An aluminium piston must be kept off the wall of its honed and thinly anodised 16 mm barrel.

- The ring sits on a step of the piston, 14 mm across and 2.5 mm wide. It goes on from the front over a 10.8 mm hub.
- A 15 mm magnet then closes the front of the step; a 15.4 mm land closes the back.
- It must stay on the step while the magnet is being fitted.
- Side load is up to about 3 N, at 500 mm/s, on lightly greased air from 5 to 60 °C.
- It must not jam when warm, nor seal: a separate seal does that.

Volume is 10,000 rings a year.

Only rubber and plastics may slide on this thin anodising, so the ring is acetal. At 10,000 a year it is injection moulded.

On its step it is 15.9 mm outside, which leaves 0.1 mm of play in the barrel. The piston can then sink 0.05 mm at most, and its 15.4 mm land stays 0.25 mm off the wall. The ring is moulded smaller, 13.8 mm inside and 15.7 mm outside, with a wall of 0.95 mm. Sprung onto the step, it opens by 0.2 mm and grips. Moulded 14 mm inside, like the step, it would have no spring left to hold it there until the magnet is on.

A gap of 0.6 mm splits the ring; on the step it widens by π x 0.2 mm, to about 1.2 mm. It lets the ring open over the step and gives it room to grow when warm. The gap also lets air through, so the ring never acts as a second seal. At 2.3 mm wide it keeps 0.2 mm of end play between magnet and land.

The model, in OpenSCAD:

```openscad
// Guide ring.

$fn = 192;

eps = 0.01;

// split ring as moulded; on its 14 mm step it opens to 15.9 outside and a gap of 1.2
guide_od = 15.7;
guide_id = 13.8;
guide_w = 2.3;
guide_gap = 0.6;

module ring() {
    linear_extrude(guide_w)
        difference() {
            circle(d = guide_od);
            circle(d = guide_id);
            translate([-guide_gap / 2, -guide_od / 2 - eps])
                square([guide_gap, guide_od / 2 + eps]);
        }
}

ring();
```
